Where an armature's coils leave the core, they cross over bare steel on their way round the shaft. Something must carry the turns there and keep 163 V away from the steel. The same part is wanted at both ends of the core.

Distances are from the core's end plate:

- The steel underneath is 30.8 mm in diameter at both ends.
- The slots' floors lie on a 38 mm circle; the coils must be able to drop from there without a step up.
- The coil heads reach 25 mm from the end plate.
- At the rear a commutator is pressed home against a steel ring at 27.5 mm. Nothing else may stop it.
- Coils are pulled tight by hand, then soaked in resin and baked.

Quantity: 5,000 a year, two for each motor.

This is a plain insulating tube, so I saw it from stock laminate tube and need no tool. Phenolic laminate is stiff enough for the pull of the wire and does not soften when the resin is baked.

The bore is 31 mm, which slides over the 30.8 mm steel; the resin fixes it later. The outside is 35 mm. Its 2 mm wall insulates 163 V many times over, and the surface stays 1.5 mm below the slot floors, so the coils drop onto it without a step.

Length is 27 mm. That covers the 25 mm of coil heads with 2 mm to spare, and at the rear it stays 0.5 mm short of the steel ring's end, so the commutator seats on steel. The front end has no such stop, and one length serves both.

The model, in CadQuery:

```python
"""Winding sleeve. Carries the end turns and insulates them from the shaft's collar or the core ring."""

import cadquery as cq

CORE_AT = 69
CORE_L = 150
INSULATOR_T = 1.5
SLEEVE = (31, 35)
STACK_TO = CORE_AT + CORE_L + INSULATOR_T
COMMUTATOR_AT = 248
CORE_RING_L = COMMUTATOR_AT - STACK_TO  # the commutator is pressed home against it

SLEEVE_L = CORE_RING_L - 0.5

bore, outside = SLEEVE
sleeve = cq.Workplane("XY").circle(outside / 2).circle(bore / 2).extrude(SLEEVE_L)

result = sleeve
```
